Please design the piece that carries the control fuse holder at the lower edge of the starter's platform. The datum is on the rear face of the holder's insulating sheet, behind the middle of the holder: x right, y up, z toward the door, in mm.

The holder is 54 wide, on an insulating sheet from y -12 to 11. One M3 screw at the datum pulls it on and needs a thread behind it. A 5 mm peg at x 14 keeps it from turning.

The platform is 1.5 steel sheet. Its rear face is at z 8, its lower edge at y 10.5, and it spans x -119 to 45.5. A bolt head 7 across comes through it at x -49.5, y 21.5, back to z 6, and must stay within reach of a screwdriver from behind. Terminals begin at x 32.5.

Allow 50 N at the fuse when someone pulls it out. Yearly need: 3,000.

The holder's seat lies 8 mm behind the platform's rear face, so the bracket is a strip with one 8 mm step. It is laser cut from 1.5 mm DC01, joggled, welded behind the platform and painted.

The strip is 113 mm long and ends at x 27.5, 5 mm short of the terminals. The step begins above the insulating sheet, which therefore lies flat.

Pulling the fuse bends the upper flange. The load enters at one screw, 27.5 mm from the right end, so the whole length does not share it evenly. Spread at 45° from the screw, it has 43 mm of sheet at a lever of 21.5 mm. That gives about 50 N × 21.5 mm / (43 × 1.5² / 6 mm³) ≈ 67 MPa, under half of the 140 MPa at which DC01 may begin to yield. The bolt-head hole lies outside this width.

The bolt-head hole is 8.5 mm, so the 7 mm head and a screwdriver pass. A 4.2 mm hole at the datum takes a clinch nut, since the sheet alone would give an M3 screw only three threads. The peg's hole is 5.5 mm. There is also a 4 mm hole at x -61, and the lower left corner is cut off.

CAD program (CadQuery, mm):

```python
"""Fuse bracket."""

import cadquery as cq

SHEET = 1.5
SPARE_HOLE_D = 4
CLINCH_HOLE = 4.2
STARTER_X, STARTER_Z = 68, 194.5
PLATFORM_H = 76
TIE_BOLTS = [(15, 41), (-15, -41)]
HOLDER_X, HOLDER_Z, HOLDER_H = 102.5, 132, 66.5
BRACKET_X, BRACKET_Y, BRACKET_CORNER, BRACKET_HOLE = (-85.5, 27.5), (-4.5, 13.5, 29.5), 10.5, (-61, 0)
HOLDER_PEG = (14, 0)
HOLDER_PEG_HOLE = 5.5
ORIGIN = [(0, 0)]


def holes(places, d, top=0):
    """Round holes of diameter d through the sheet whose upper face is at top."""
    return cq.Workplane("XY", origin=(0, 0, top)).pushPoints(places).circle(d / 2).extrude(-SHEET)


edge, step, end = BRACKET_Y
low, lap = -SHEET / 2, PLATFORM_H - HOLDER_H - 1.5 * SHEET
half = SHEET / 2
inside, outside = SHEET, 2 * SHEET  # bend radii

part = (
    cq.Workplane("YZ", origin=(BRACKET_X[0], 0, 0))
    .moveTo(edge, low - half)
    .lineTo(step + half - outside, low - half)
    .tangentArcPoint((outside, outside))
    .lineTo(step + half, lap - half - inside)
    .tangentArcPoint((inside, inside))
    .lineTo(end, lap - half)
    .lineTo(end, lap + half)
    .lineTo(step - half + outside, lap + half)
    .tangentArcPoint((-outside, -outside))
    .lineTo(step - half, low + half + inside)
    .tangentArcPoint((-inside, -inside))
    .lineTo(edge, low + half)
    .close()
    .extrude(BRACKET_X[1] - BRACKET_X[0])
    .edges("|Z and <X and <Y")
    .chamfer(BRACKET_CORNER)
)

part = (
    part.cut(holes([BRACKET_HOLE], SPARE_HOLE_D))
    .cut(holes(ORIGIN, CLINCH_HOLE))
    .cut(holes([HOLDER_PEG], HOLDER_PEG_HOLE))
    .cut(holes([(STARTER_X + x - HOLDER_X, STARTER_Z + y - HOLDER_Z) for x, y in TIE_BOLTS[1:]], 8.5, lap + half))  # for a tie bolt's head
)

result = part
```
